When the volume knob of a dispenser is loosened, its toothed stop must come out of the track by itself and stay level. This spring pushes the two apart. Sizes are in mm; reach is from the pump's axis, height from the stop's mark.
- Stop: flat seat at reach 13.2, 14 wide and 8.6 high. Its body, 9.8 wide, stands in front of the seat, with a cross slot 1.3 high centred 2.95 below the mark.
- Track: smooth lands at reach 14.6, from 5.1 to 7 off centre. Rivet heads reach 5.2 off centre.
- Gap between seat and lands: 1.4 clamped, 2.34 released. The teeth are 0.75 high.
- The spring slides along the lands in both directions, with little drag.
- Room: 9 above and below the mark.
- It stays clamped during steaming at 121 °C; some acid vapour reaches it.
- 20,000 a year.

A plastic spring would relax if it were steamed while clamped, so this one is blanked and formed from 0.1 mm stainless 301 strip. Acid vapour remains a risk to it.

The stop's body fills the middle, so the spring works at both sides of it. Two strips, each 1.2 mm wide, run from 5.7 to 6.9 mm off centre: on the track's lands and, when centred, 0.5 mm clear of the rivet heads. Each flat has a tab, 2 mm high at the mark, that reaches in to 5.0 mm and is guided by the body. Strips 1.6 mm wide without tabs could shift 0.4 mm on the body, overlap a rivet head by 0.3 mm and catch on it. With the tabs, a strip's end can still stray 0.2 mm with the stop in its track, 0.1 mm on the body and 0.16 mm as the bar tilts in its slot. That is 0.46 mm in all, so the strips stay clear of the heads. A bar 1.1 mm high joins them through the stop's slot, which also makes the spring travel with the stop.

Each strip has a 7.6 mm flat on the seat and a sloping leg at both ends. Pushing above and below the mark keeps the stop level. The ends turn back, so a rounded bend slides on the track. The bends have an inside radius of 0.5 mm, five times the thickness, to avoid cracks.

The spring is drawn and formed in its free shape, with the legs at 40° to the seat, which makes it about 2.8 mm high. Formed in its clamped shape, with the legs at about 19°, it would not push at all, and a free height just over 2.34 mm would leave almost no force on the released stop. At 2.8 mm, about 0.45 N is left. Clamping stresses the strip to about 700 MPa, so it is full-hard, which yields at about 965 MPa.

The model, in CadQuery, in the free shape:

```python
"""Stop spring. Two bows on a bar, which flex over their whole length: they lift the loosened stop out of the teeth and keep it level."""

import math

import cadquery as cq

PLAY = 0.2
STOP_UP = 9.5
TRACK_W = 14
STOP_BACK = 11.5
LEAF_T, LEAF_W, LEAF_SEAT, LEAF_BAR, LEAF_BAR_W = 0.1, 1.2, 13.2, -2.95, 1.1
LEAF_TAB, LEAF_TAB_H = 5, 2  # the tabs' inner ends, off centre, and their height
LEAF_FLAT = 7.6
LEAF_LEG = 3.75
LEAF_TOE = 0.5
LEAF_R = 0.5
LEAF_RISE = 40  # free; about 19 when clamped
SIDE = cq.Plane((0, 0, 0), (0, -1, 0), (-1, 0, 0))  # sketches in (reach, height)


def upright(reach=0):
    """Sketch plane (distance off centre, height) at a reach."""
    return cq.Workplane("XZ").workplane(offset=reach)


def leaf_points(side):
    """Corner points of the bows' upper half, at a distance outward from its middle line."""
    r = LEAF_R + LEAF_T / 2
    s, c = math.sin(math.radians(LEAF_RISE)), math.cos(math.radians(LEAF_RISE))
    x, y = LEAF_SEAT + LEAF_T / 2, 0
    points = [(x + side, y)]
    for dx, dy, nx, ny in (
        (0, LEAF_FLAT / 2, 1, 0),
        (r * (1 - c), r * s, c, -s),
        (LEAF_LEG * s, LEAF_LEG * c, c, -s),
        (0, 2 * r * s, c, s),
        (-LEAF_TOE * s, LEAF_TOE * c, c, s),
    ):
        x, y = x + dx, y + dy
        points.append((x + side * nx, y + side * ny))
    return points


outer = leaf_points(LEAF_T / 2)
inner = leaf_points(-LEAF_T / 2)

leaf = (
    cq.Workplane(SIDE)
    .moveTo(*outer[0])
    .lineTo(*outer[1])
    .tangentArcPoint(outer[2], relative=False)
    .lineTo(*outer[3])
    .tangentArcPoint(outer[4], relative=False)
    .lineTo(*outer[5])
    .lineTo(*inner[5])
    .lineTo(*inner[4])
    .tangentArcPoint(inner[3], relative=False)
    .lineTo(*inner[2])
    .tangentArcPoint(inner[1], relative=False)
    .lineTo(*inner[0])
    .close()
    .extrude(TRACK_W / 2 - 0.1, both=True)
    .mirror("XY", union=True)
)

bar = upright(STOP_BACK).center(0, LEAF_BAR).rect(TRACK_W, LEAF_BAR_W).extrude(5)
tabs = (  # guided by the stop's body, they keep the strips off the rivet heads
    upright(STOP_BACK)
    .pushPoints([(-TRACK_W / 2, 0), (TRACK_W / 2, 0)])
    .rect(TRACK_W - 2 * LEAF_TAB, LEAF_TAB_H)
    .extrude(5)
)
window = (
    upright(STOP_BACK)
    .rect(TRACK_W - PLAY - 2 * LEAF_W, 3 * STOP_UP)
    .extrude(5)
    .cut(bar)
    .cut(tabs)
)

result = leaf.cut(window)
```
